A fork is wanted that grips a servo joint from both sides in a walking robot. On one side it is screwed to a 20 mm horn with four M3 on a 14 mm circle; on the other it holds a bearing of 8 mm diameter with a 9.5 mm flange, in line with the horn, and the faces that receive them are 53 mm apart. The servo's holder turns between them, and its end that passes the fork's base sweeps 23.8 mm from the axis. The fork's base bolts to the next link by the same M3 pattern, whose nuts and screw ends may stand 4 mm into the fork. Joints stall at 1.27 N m. Of the seven in each robot, one lies on its side as the neck and is bolted down by its lower arm instead of its base; there 20 N pulls on the axis if a child lifts the robot by its head. Yearly need: 21,000.

A strip bent twice does this, and 21,000 a year justify a progressive die. The material is 2 mm 5052-H32, anodised black, 25 mm wide and 57 mm over the arms.

The axis lies 31 mm from the base's outer face. The holder's 23.8 mm, 4 mm of nuts and screw ends and the 2 mm sheet need 29.8 mm, so 1.2 mm is left.

Both arms are pierced alike, so either one can take the horn. Their centre holes are 8.05 mm, shaved in the die, so that the bearing still slides in after anodising.

The neck is the hardest use. The row of holes across the base leaves 10.6 mm of width, or 7.1 mm³, and 20 N x 30 mm gives 85 MPa, under half of yield. Stall torque twists a bolted base with about 44 MPa in shear. In the neck it crosses the row of holes, and 3 x 1270 N mm / (10.6 mm x (2 mm)²) gives 90 MPa, where the sheet yields in shear at about 111 MPa. Lift and stall at once come to about 178 MPa, of the 193 MPa at which it yields.

The model, in CadQuery:

```python
"""Short U."""

import math
import cadquery as cq

T = 2
BEND_R = 2  # inside
BEND_OUT = BEND_R + T
STRAP = 25  # width of the strip
CENTRE_HOLE = 8
BEARING_SEAT = 8.05  # shaved in the die: the 8 mm bearing slides in it after anodising, and the horn alone places the fork along its axis
BOLT_CIRCLE = 14  # that of the 25-tooth disc horn
M3_HOLE = 3.2
SMALL_HOLE = 2.2  # for the tapping screws of plastic horns
SPARE_HOLE = 3
SPAN = 57
SHORT_HEIGHT = 31
ARM_HOLE_PITCH = 17.5
WEB_HOLE = 20


def bolt_circle(turn=0):
    return [(BOLT_CIRCLE / 2 * math.cos(a), BOLT_CIRCLE / 2 * math.sin(a)) for a in (math.radians(turn + 90 * k) for k in range(4))]


def pattern(x, y, turn=0, centre=CENTRE_HOLE, small=False):
    """The holes that base and arms have in common, about (x, y), each as (x, y, diameter)."""
    holes = [(x, y, centre)] + [(x + u, y + v, M3_HOLE) for u, v in bolt_circle(turn)]
    return holes + [(x + u, y + v, SMALL_HOLE) for u, v in bolt_circle(turn + 45) if small]


def circles(plane, holes):
    sketch = cq.Workplane(plane)
    for x, y, d in holes:
        sketch = sketch.moveTo(x, y).circle(d / 2)
    return sketch


def straight_arm(height):
    return (
        cq.Workplane("YZ")
        .moveTo(-STRAP / 2, 0)
        .lineTo(-STRAP / 2, height)
        .threePointArc((0, height + STRAP / 2), (STRAP / 2, height))
        .lineTo(STRAP / 2, 0)
        .close()
    )


def straight_arm_holes(height, spares):
    return pattern(0, height, centre=BEARING_SEAT, small=True) + [(0, height - k * ARM_HOLE_PITCH, SPARE_HOLE) for k in range(1, spares + 1)]


SHORT_ARM_HOLES = straight_arm_holes(SHORT_HEIGHT, 1)
WEB_SPARES = [(x, 0, SPARE_HOLE) for x in (-WEB_HOLE, WEB_HOLE)]
STRAIGHT_WEB_HOLES = pattern(0, 0, small=True) + WEB_SPARES

inside = (
    cq.Workplane("XY")
    .box(SPAN - 2 * T, 2 * STRAP, SHORT_HEIGHT + STRAP, centered=(True, True, False))
    .edges("|Y and <Z")
    .fillet(BEND_R)
    .translate((0, 0, T))
)

bracket = (
    straight_arm(SHORT_HEIGHT)
    .extrude(SPAN / 2, both=True)
    .edges("|Y and <Z")
    .fillet(BEND_OUT)
    .cut(inside)
    .cut(circles("YZ", SHORT_ARM_HOLES).extrude(SPAN, both=True))
    .cut(circles("XY", STRAIGHT_WEB_HOLES).extrude(T))
)

result = bracket
```
